A small scientific glass shop needs 2,000 a year of the open vessel that holds a powder sample in a tube furnace; it must take 1.6 ml level with its rim, go cold into 1,000 °C, survive dilute acids and show any residue. It lies on the floor of an 11 mm bore and must leave half of that bore's section open above it for gas. At one end a pull handle joins it permanently on an upright face on its centre line, 5 mm wide and 3.5 mm deep from rim level, with upper corners rounded 0.5 mm and lower ones 1.2 mm; the vessel may reach 115 mm back from this face, which takes a brief 20 N pull, or 5 N downwards acting 8 mm beyond it. The shop has no slitting saw and no budget for moulds.

Heat, shock and acid point to clear quartz glass, and the lack of moulds points to stock tube. A 10 × 1.5 mm tube is closed at both ends on the glass lathe, annealed, ground open to half its height and lapped level.

Half a tube puts the rim 0.5 mm below the bore's axis, so 56% of the section stays open. At 100 mm long, the 3.5 mm radius cavity holds 19.2 mm² × 90 mm + 90 mm³ = 1.82 ml. A 2 mm wall would hold only 1.54 ml even at 115 mm.

The domed ends come from the tube itself and leave no inside corner. Rim edges are rounded 0.5 mm, which keeps a 0.5 mm flat between them.

The handle's face is a pad on one dome, level with its tip, because a sphere offers no flat. A 1.2 mm hollow blend joins pad and dome, since a sharp corner there would be a notch under the 5 N bending load.

The model, in build123d:

```python
"""Trough. Half a tube with domed ends and a flat weld pad at one tip. The origin is the middle of the rim.

The ring in the names and comments is the pull handle, a separate piece that is welded to the pad.
"""

from build123d import *

TROUGH_LENGTH = 100
WIDTH = 10  # slides in a furnace tube of bore 11 or more
WALL = 1.5  # leaves room for 1.8 ml, level with the rim
RIM_EDGE = 0.5  # fire-polished; it runs on along the neck and round the ring
RING_HEIGHT = 3.5
LOWER_EDGE = 1.2  # under the ring and the neck
NECK_WIDTH = 5  # the weld's waist; it is as deep as the ring
NECK_BLEND = 1.2  # from the neck into the dome and the ring, so that the weld has no notch
RADIUS = WIDTH / 2  # also the height: the trough is half a tube
WELD_X = TROUGH_LENGTH / 2  # trough and ring butt here, each with half of the neck
DOME_X = WELD_X - RADIUS


def half_capsule(radius):
    """The lower half of a round bar with domed ends: the trough's outside, or its room."""
    with BuildPart() as capsule:
        with BuildSketch():
            SlotCenterToCenter(2 * DOME_X, 2 * radius)
            split(bisect_by=Plane.XZ, keep=Keep.BOTTOM)
        revolve(axis=-Axis.X, revolution_arc=180)
    return capsule.part


hull, room = half_capsule(RADIUS), half_capsule(RADIUS - WALL)
with BuildPart() as trough:
    add(hull)
    with BuildSketch(Plane.YZ.offset(DOME_X)) as neck:
        Rectangle(NECK_WIDTH, RING_HEIGHT, align=(Align.CENTER, Align.MAX))
        fillet(neck.vertices().group_by(Axis.Y)[0], LOWER_EDGE)
    extrude(amount=WIDTH)
    fillet([edge for edge in trough.edges(Select.NEW) if edge.center().Z < -RIM_EDGE], NECK_BLEND)
    add(room, mode=Mode.SUBTRACT)
    fillet(trough.faces().sort_by(Axis.Z)[-1].edges(), RIM_EDGE)
    split(bisect_by=Plane.YZ.offset(WELD_X), keep=Keep.BOTTOM)

result = trough.part
```
